A cabinet door closes with a quarter-turn lock, and the lock's cam needs something to catch behind. Take the lock's axis and the cabinet's front edge as datums.

The cabinet's side wall, 1.5 mm sheet, has its inner face 33.5 mm from the axis. The lock's 22 mm body stops level with the front edge when the door is shut, and should come to rest on your part. A 14 mm core runs on behind it to the cam. The cam is 14 mm wide and 3 mm thick, and reaches 29 mm from the axis; turned upright, it must pass your part freely as the door swings. The door's upright hinge axis lies 275 mm from the lock's axis, on the side away from this wall, and 10 mm in front of the front edge. The cam's catching face is 4.6 mm behind the front edge. Somebody may pull the locked door with 200 N. We build 60 cabinets a year.

The cam leaves 4.6 mm behind the cabinet's front edge, so a 4 mm plate set flush with that edge gives 0.6 mm of play.

It reaches 25 mm inward from the side wall and ends 8.5 mm from the lock's axis. That one edge does three jobs. With the door shut, it clears the 14 mm core and the upright cam by 1.5 mm. It lies 2.5 mm under the rim of the lock body, which makes it the door's stop. And it gives the turned cam 20.5 mm to hold.

The door's swing sets that reach. As the door opens, the upright cam's rear corner swings toward the plate and passes it by 1.1 mm. A reach of 26 mm would leave only 0.13 mm, which paint and welding can use up.

The thin wall sets the height, which is 120 mm. At worst a 200 N pull acts on the inner edge, 25 mm from the wall, and puts 5000 N mm into the 1.5 mm sheet. Over 120 mm that bends the wall to some 110 MPa. A plate 40 mm high would bend it to some 330 MPa, and DC01 may yield from 140 MPa. The plate itself sees some 47 MPa, even if only 40 mm of its height takes the pull.

It is laser-cut from DC01, then welded in over its full height, so that all 120 mm of the wall share the pull, and painted with the cabinet.

CAD program (CadQuery, mm):

```python
"""Lock keeper. The side wall lies toward +x, the lock's axis at x = -21, y = 0, and the cabinet's front edge at z = 4."""

import cadquery as cq

KEEPER = (25, 120, 4)  # its reach lets the upright cam swing past; its height spares the side wall

result = cq.Workplane("XY").box(*KEEPER, centered=(True, True, False))
```
